- Covers a mower's spinning blade disc from above and around, and moves up and down with it. It keeps fingers and flying grit away from the blades' path.
- Datum: the disc's axis, and the blades' underside as z = 0.
- Blades sweep a radius of 90 mm at 3,200 rpm. The disc's rim reaches radius 74 mm and z = 7.4, screw tips at radius 63.5 mm reach z = 11, the hub (radius 16 mm) reaches z = 19.5.
- Above: a flat motor housing at z = 26.5 with a 22 mm spigot. Four 6 mm steel sleeves on a 36 mm circle stand 3 mm out of it, each with an M4 screw and a 9 mm washer, which together hang 3 mm below the sleeve.
- Beside: front wheels swing to within 109 mm of the axis.
- Grit at up to 30 m/s, wet clippings, sap.
- 20,000 needed yearly.

The shape follows the disc: a shallow dish with a skirt. The flat top lies against the housing, slopes down from radius 52 to 93 mm, and the skirt ends at radius 101 mm, 8 mm inside the wheels' swing.

The rim hangs 3.5 mm below the blades. A finger that comes in level with the blades meets plastic first, and grit thrown level hits the skirt. At the blades' height the skirt stands 6.4 mm outside their tips. The hub has 4 mm of room under the top, but only 1 mm under the screw heads, which hang 3 mm down with their washers.

The wall is about 3 mm everywhere. At the top that equals the 3 mm by which the sleeves stand out, so the screws tighten on steel and the washers only retain the plastic, which cannot creep loose. The four holes are 6.3 mm and centre the shield on the sleeves, with 0.15 mm all round; the middle hole clears the spigot by 0.2 mm.

Glass-filled PP is stiff, cheap and indifferent to water and sap. Inside there are no ribs to catch clippings, and the sloping skirt leaves its mould easily. Impact by grit is to be tested.

CAD program (OpenSCAD, mm):

```openscad
// Blade shield, about the disc's axis. The blades' underside, the brief's z = 0, lies at z = CUT_Z = 40 here.

$fn = 96;

WALL = 3;
CUT_Z = 40;
SHIELD = [[52, 66.5, 10], [93, 56, 8], [101, CUT_Z - 3.5]];  // its rim stays below the blades at every height
CUTTER_PCD = 36;
LIMITER_D = 6;

// The points of one corner: p itself, or an arc where p is [x, y, corner radius].
function corner(before, p, after) =
    len(p) < 3 ? [p] :
    let (
        heading = atan2(p[1] - before[1], p[0] - before[0]),
        next = atan2(after[1] - p[1], after[0] - p[0]),
        d = next - heading,
        turn = d > 180 ? d - 360 : d < -180 ? d + 360 : d,
        side = sign(turn),
        r = p[2],
        reach = r * tan(abs(turn) / 2),
        cx = p[0] - reach * cos(heading) - side * r * sin(heading),
        cy = p[1] - reach * sin(heading) + side * r * cos(heading),
        steps = ceil(abs(turn) / 6)
    )
    [for (i = [0 : steps])
        let (a = heading - side * 90 + turn * i / steps)
        [cx + r * cos(a), cy + r * sin(a)]];

// A closed outline through [x, y] or [x, y, corner radius].
module outline(points) {
    n = len(points);
    polygon([for (i = [0 : n - 1])
        each corner(points[(i + n - 1) % n], points[i], points[(i + 1) % n])]);
}

module shield() {
    r0 = SHIELD[0][0];
    z0 = SHIELD[0][1];
    r1 = SHIELD[1][0];
    z1 = SHIELD[1][1];
    r2 = SHIELD[2][0];
    z2 = SHIELD[2][1];

    difference() {
        rotate_extrude($fn = 240)
            outline([
                [11.2, z0],
                SHIELD[0],
                SHIELD[1],
                SHIELD[2],
                [r2 - 3.2, z2],
                [r1 - 2, z1 - 2.6, 5],
                [r0 - 0.4, z0 - WALL, 7],
                [11.2, z0 - WALL]
            ]);
        for (a = [45 : 90 : 315])
            rotate([0, 0, a])
                translate([CUTTER_PCD / 2, 0, 0])
                    cylinder(r = LIMITER_D / 2 + 0.15, h = 200, center = true);
    }
}

shield();
```
